On a field robot's wheel axle, this ring keeps a chain sprocket 18 mm from a 6205 ball bearing, and a locknut clamps the whole row with up to 10 kN. The axle is 25 mm across here and steps up to 35 mm only 1 mm beyond the sprocket's face; the sprocket's bore is 35 mm and its hub 60 mm, while the bearing's inner ring ends at 33.6 mm and the standing outer ring begins just outside it. The ring turns with the axle inside a closed leg where chain grease and damp collect, and 20 are needed a year.

The two ends need different diameters. At the sprocket the ring must reach past a 35 mm bore, so it is 42 mm across there. At the bearing it may touch only the inner ring, so it is 32 mm and stays clear of the standing one.

The large diameter runs for 10 mm, a cone brings it down over the next 5, and the last 3 mm are straight. The bore is 25.1 mm, an easy slide on the axle, and the length is the 18 mm asked for.

It is turned from 303 stainless bar, which needs no coating that could wear off or change the length. The narrow end has 309 mm² of section, so 10 kN makes 32 MPa.

The part in CadQuery (millimetres):

```python
"""Axle spacer. From the sprocket's face down to the inboard bearing's inner ring"""

import cadquery as cq

SKIN = 3
PILOT_PLAY = 0.1
SPROCKET_A = 21
AXLE_D = 25
AXLE_COLLAR = 32
JOURNAL_COLLAR = 42


def turned(profile):
    """A body of revolution about z, through corners (radius, z)."""
    return cq.Workplane("XZ").polyline(profile).close().revolve(360, (0, 0, 0), (0, 1, 0))


def axle_spacer_profile(c=0.3):
    length = SPROCKET_A - SKIN
    r = (AXLE_D + PILOT_PLAY) / 2
    wide, narrow = JOURNAL_COLLAR / 2, AXLE_COLLAR / 2
    outside = [
        (wide - c, 0),
        (wide, c),
        (wide, length - 8),
        (narrow, length - 3),
        (narrow, length - c),
        (narrow - c, length),
    ]
    bore = [(r + c, 0), (r, c), (r, length - c), (r + c, length)]
    return outside + bore[::-1]


result = turned(axle_spacer_profile())
```
